One sheet of the stator stack in a two-phase stepper motor with 1.8° steps. The stack is 64.5 mm long and is also the motor's outer wall. Origin on the motor axis.

Requirements:
- Rotor: 37.86 mm across, 50 teeth, each 2.7° wide; 0.07 mm of air.
- Eight coils, 17 turns of 0.8 mm wire each, wound in place by a needle that needs a 2 mm opening. Slot liners take up to 1.2 mm at each slot wall.
- Each pole carries 0.63 mWb over the whole stack at full current.
- Body 60 mm square. Screw heads of 7 mm must pass along it at (±23.57, ±23.57).
- Four M3 bolts run through at (-16.3, 26.5) and each quarter-turn.
- Sheets must hold together as a stack before winding.
- 3.84 million a year.

Millions of sheets mean a progressive die in 0.5 mm M400-50A. Eight poles stand 45° apart, which is 6.25 rotor teeth, so each pole is a quarter tooth, one step, off its neighbour. Six teeth per pole, 2.7° wide like the rotor's, have a pitch of 7.05° against the rotor's 7.2° to soften the detent.

Necks of 6.5 mm carry 0.63 mWb / (6.5 x 64.5 mm²) = 1.5 T. The yoke takes half of that flux through 3.4 mm, at 1.44 T. Slot mouths are 2.3 mm wide for the needle.

The corners are scalloped at 4 mm radius round the screw heads. Each of the eight ribs has a 3.3 mm hole, and four of them take the bolts. Four half-sheared pegs, 2 mm across and 0.3 high, lock each sheet into the one before. The die leaves 0.08 mm a side in the bore, which is honed out of the finished stack.

The model, in FreeCAD:

```python
"""Stator lamination."""

import FreeCAD as App
import Part
from FreeCAD import Vector
from math import cos, radians, sin, tan

FRAME = 60
SCALLOP = 19.6  # from the axis to the walls of a corner scallop
RIB_R = 3.2
SCALLOP_R = 4
SHEET = 0.5
BOLT_ALONG, BOLT_OUT = 16.3, 26.5  # a hole in each rib
BORE = 38
POLES, POLE_W = 8, 6.5  # the necks carry 1.5 T at 5 A
YOKE, NECK, SHOE_R = 26.6, 21.4, 20.9  # axis to slot back, to the shoe at the pole's neck, to its tips
SLOT_R = 0.8
POLE_TEETH, TOOTH_PITCH, TOOTH_W = 6, 7.05, 2.7  # degrees
STATOR_GAP_DEPTH, FLANK = 0.9, 20
STATOR_HOLE = 3.3
PEG_D, PEG_H, PEGS = 2, 0.3, 4  # half-sheared interlocks
STATOR_PEG_R = 26.5
POLE_STEP = 360 / POLES
SHOE_SPAN = ((POLE_TEETH - 1) * TOOTH_PITCH + TOOTH_W) / 2
REAR = Vector(0, 0, 1)


def turned(point, angle):
    """A point of the cross-section, turned about the axis."""
    c, s = cos(radians(angle)), sin(radians(angle))
    return (point[0] * c - point[1] * s, point[0] * s + point[1] * c)


TIE_BOLTS = [turned((-BOLT_ALONG, BOLT_OUT), a) for a in range(0, 360, 90)]
COVER_SCREWS = [turned((BOLT_ALONG, BOLT_OUT), a) for a in range(0, 360, 90)]


def polygon(points, radii=None):
    """A face with the given corners, each rounded by its radius; 0 leaves it sharp."""
    corners = [Vector(x, y, 0) for x, y in points]
    radii = radii or [0] * len(corners)
    rounds = []
    for i, (corner, radius) in enumerate(zip(corners, radii)):
        back = (corners[i - 1] - corner).normalize()
        ahead = (corners[(i + 1) % len(corners)] - corner).normalize()
        half = back.getAngle(ahead) / 2
        reach = radius / tan(half)
        middle = corner + (back + ahead).normalize() * (radius / sin(half) - radius)
        rounds.append((corner + back * reach, middle, corner + ahead * reach))
    edges = []
    for i, (start, middle, end) in enumerate(rounds):
        edges.append(Part.LineSegment(rounds[i - 1][2], start).toShape())
        if radii[i]:
            edges.append(Part.Arc(start, middle, end).toShape())
    return Part.Face(Part.Wire(edges))


def disc(radius, x=0, y=0):
    return Part.Face(Part.Wire(Part.makeCircle(radius, Vector(x, y, 0))))


def frame_outline():
    """The square frame with its four scallops, each between two round ribs."""
    side = [(FRAME / 2, -SCALLOP), (FRAME / 2, SCALLOP), (SCALLOP, SCALLOP)]
    points = [turned(p, a) for a in range(0, 360, 90) for p in side]
    return polygon(points, [RIB_R, RIB_R, SCALLOP_R] * 4)


def slot_corners():
    """The winding slot between the poles at 0 and 45 degrees."""
    half = [turned((SHOE_R, 0), SHOE_SPAN), (NECK, POLE_W / 2), (YOKE, POLE_W / 2)]
    return [*half, (YOKE, YOKE * tan(radians(POLE_STEP / 2))), *[turned((u, -v), POLE_STEP) for u, v in reversed(half)]]


def tooth_gap(radius, span, depth):
    """A tapered gap between two teeth, span degrees wide."""
    mouth, half = turned((radius, 0), span / 2)
    flank = [(r, half - (r - mouth) * tan(radians(FLANK))) for r in (mouth - 0.2, radius + depth)]
    return polygon([*[(r, -v) for r, v in flank], *flank[::-1]])


def stator_slot():
    """A winding slot with its mouth to the bore."""
    mouth = [turned((BORE / 2 - 1, 0), a) for a in (POLE_STEP - SHOE_SPAN, SHOE_SPAN)]
    return polygon([*slot_corners(), *mouth], [0, *[SLOT_R] * 5, 0, 0, 0])


def stator_bore():
    """The bore with the five gaps that part each pole's six teeth."""
    gap = tooth_gap(BORE / 2, TOOTH_PITCH - TOOTH_W, STATOR_GAP_DEPTH)
    angles = [pole * POLE_STEP + (k - (POLE_TEETH - 2) / 2) * TOOTH_PITCH for pole in range(POLES) for k in range(POLE_TEETH - 1)]
    return [disc(BORE / 2)] + [gap.rotated(Vector(0, 0, 0), REAR, a) for a in angles]


def stator_sheet():
    slot = stator_slot()
    slots = [slot.rotated(Vector(0, 0, 0), REAR, k * POLE_STEP) for k in range(POLES)]
    holes = [disc(STATOR_HOLE / 2, x, y) for x, y in TIE_BOLTS + COVER_SCREWS]
    return frame_outline().cut(stator_bore() + slots + holes)


def peg_places(radius):
    return [turned((radius, 0), 45 + k * 360 / PEGS) for k in range(PEGS)]


places = peg_places(STATOR_PEG_R)
pegs = [Part.makeCylinder(PEG_D / 2, PEG_H, Vector(x, y, -PEG_H)) for x, y in places]
recesses = [Part.makeCylinder(PEG_D / 2, PEG_H, Vector(x, y, SHEET - PEG_H)) for x, y in places]

part = stator_sheet().extrude(REAR * SHEET)
result = part.fuse(pegs).cut(recesses).removeSplitter()
Part.show(result)
```
